This rail carries 24 clip-on devices, each 18 mm wide, in an indoor distribution board, and must hang on two M5 screws already started in flat uprights 476 mm apart, their heads 9.5 mm across and 3.7 mm high, with ribs beneath that bite through the rail's oxide to earth it. The device feet grip lips 35 ±0.3 mm across and 27 mm apart behind, have slots 1.6 to 2 mm deep and must stay off the screws; 22.5 mm inboard of each screw a support needs an 8.5 mm opening with 2.5 mm wings, 17.5 mm overall, M5 bonding lugs go towards each end, and small accessories are bolted on anywhere without drilling. It earths through its seats, may bend 1 mm under 50 N at mid-span, must survive 200 N in or out on one device and a 3 kg row centred 40 mm in front of the lips, and weighs at most 194 g, for 10,000 a year.

Steel 1.5 mm thick would weigh about 350 g, so the rail is extruded 6063-T6 aluminium, sawn to 488 mm, then pierced and embossed in one press stroke. It stays bare to earth through its seats.

The lips are 1.5 mm thick to enter a 1.6 mm foot slot. Behind them, a 2.5 mm thick C-channel resists the row's twist, and its ledges keep a sliding nut for accessories. The 15 mm depth holds the bend at 50 N to 0.6 mm.

An open slot at one end and a keyhole at the other let the rail hang on the started screws. The channel's 11 mm mouth clears their heads and lets the punches in, so the support openings have their wings lengthwise. Two 6 mm holes take the bonding lugs.

Four stops, 0.8 mm proud, leave 437 mm for the 432 mm row. Their flanks rise at only 25 degrees, because the hardened lip's edge already stretches about 9%.

The model, in CadQuery:

```python
"""Rail."""

from math import radians, tan

import cadquery as cq

LENGTH = 488
WIDTH = 35
DEPTH = 15
TROUGH_W = 27
WALL = 1.5  # lips and trough walls
LEDGE_Z = 8  # front face of the ledges
MOUTH_W = 11  # between the ledges
BACK_W = 20  # outside of the C-channel behind the ledges
WEB = 2.5  # web, sides and ledges of the C-channel, thick against the twist of an overhanging row
EDGE_R = 0.5
LIP_R = 1.5  # where the front of a lip turns into the trough
TROUGH_R = 1  # where a trough wall meets its ledge, inside
END_X = LENGTH / 2
FIXING_X = END_X - 6
SLOT_W = 5.5  # ISO 273 medium clearance for M5
KEYHOLE_X = END_X - 12
KEYHOLE_D = 10.5  # passes the screw's head
PEG_X = END_X - 28.5
PEG_D = 8.5
WING_SPAN = 17.5
WING_W = 2.5
BOND_X = END_X - 90
BOND_D = 6
LOCATOR_X = -(END_X - 13)
LOCATOR_D = 2.5
BLEND_R = 1.5  # where a wing or the keyhole's neck leaves its eye
LEAD_IN_R = 1  # at the mouth of the open slot
STOP_X = END_X - 23.5
STOP_W = 4  # at the foot
STOP_L = 3  # in from the edge
STOP_H = 0.8  # lip and stop together are too thick for the slot of a device's foot, 2 at most
STOP_FLANK = 65  # off the press's stroke: a shallow ramp, since the T6 lip bears little stretch


def rail_section():
    """The extruded section: a top hat whose floor opens into a C-channel."""
    lip, trough, back, mouth = WIDTH / 2, TROUGH_W / 2, BACK_W / 2, MOUTH_W / 2
    corners = {  # round one half, each with its radius
        (back, 0): EDGE_R,
        (back, LEDGE_Z - WEB): EDGE_R,
        (trough, LEDGE_Z - WEB): TROUGH_R + WALL,
        (trough, DEPTH - WALL): EDGE_R,
        (lip, DEPTH - WALL): EDGE_R,
        (lip, DEPTH): EDGE_R,
        (trough - WALL, DEPTH): LIP_R,
        (trough - WALL, LEDGE_Z): TROUGH_R,
        (mouth, LEDGE_Z): EDGE_R,
        (mouth, LEDGE_Z - WEB): EDGE_R,
        (back - WEB, LEDGE_Z - WEB): EDGE_R,
        (back - WEB, WEB): EDGE_R,
    }
    points = [*corners, *[(-y, z) for y, z in reversed(list(corners))]]
    section = cq.Sketch().polygon([*points, points[0]])
    for (y, z), radius in corners.items():
        for side in (y, -y):
            corner = cq.selectors.NearestToPointSelector((side, z, 0))
            section = section.vertices(corner).fillet(radius).reset()
    return section


def winged_opening():
    eye = cq.Workplane("XY").circle(PEG_D / 2).extrude(WEB)
    wings = cq.Workplane("XY").slot2D(WING_SPAN, WING_W).extrude(WEB)
    return (
        eye.union(wings)
        .edges("|Z")
        .edges(cq.selectors.BoxSelector((-PEG_D / 2, -PEG_D, 0), (PEG_D / 2, PEG_D, WEB)))
        .fillet(BLEND_R)
    )


def keyhole():
    neck = FIXING_X - KEYHOLE_X
    eye = cq.Workplane("XY").circle(KEYHOLE_D / 2).extrude(WEB)
    slot = cq.Workplane("XY").center(neck / 2, 0).slot2D(neck + SLOT_W, SLOT_W).extrude(WEB)
    return (
        eye.union(slot)
        .edges("|Z")
        .edges(cq.selectors.BoxSelector((0, -KEYHOLE_D, 0), (KEYHOLE_D / 2, KEYHOLE_D, WEB)))
        .fillet(BLEND_R)
    )


def row_stops(root=0):
    """The form of the four stops on a face at z = 0; the root runs on below it, into the lip's round edge."""
    spread = root * tan(radians(STOP_FLANK))
    return (
        cq.Workplane("XY", origin=(0, 0, -root))
        .rarray(2 * STOP_X, WIDTH, 2, 2)
        .slot2D(2 * (STOP_L + spread), STOP_W + 2 * spread, 90)
        .extrude(root + STOP_H, taper=STOP_FLANK)
        .intersect(cq.Workplane("XY").box(LENGTH, WIDTH, DEPTH))
    )


def embossed_rail():
    rail = cq.Workplane("YZ").placeSketch(rail_section()).extrude(END_X, both=True)

    # Each stop stands on the front of its lip and leaves a hollow behind
    return rail.union(row_stops(root=EDGE_R).translate((0, 0, DEPTH))).cut(
        row_stops().translate((0, 0, DEPTH - WALL))
    )


bond_holes = cq.Workplane("XY").pushPoints([(-BOND_X, 0), (BOND_X, 0)]).circle(BOND_D / 2).extrude(WEB)
locator_hole = cq.Workplane("XY").center(LOCATOR_X, 0).circle(LOCATOR_D / 2).extrude(WEB)

rail = (
    embossed_rail()
    .cut(keyhole().translate((KEYHOLE_X, 0, 0)))
    .cut(winged_opening().translate((-PEG_X, 0, 0)))
    .cut(winged_opening().translate((PEG_X, 0, 0)))
    .cut(bond_holes)
    .cut(locator_hole)
)

# Open slot, notched in the left end
open_slot = (
    cq.Workplane("XY")
    .center(-END_X, 0)
    .slot2D(2 * (END_X - FIXING_X) + SLOT_W, SLOT_W)
    .extrude(WEB)
)
rail = (
    rail.cut(open_slot)
    .edges("|Z")
    .edges(cq.selectors.BoxSelector((-END_X - 1, -SLOT_W, 0), (-END_X + 1, SLOT_W, WEB)))
    .fillet(LEAD_IN_R)
)

result = rail
```
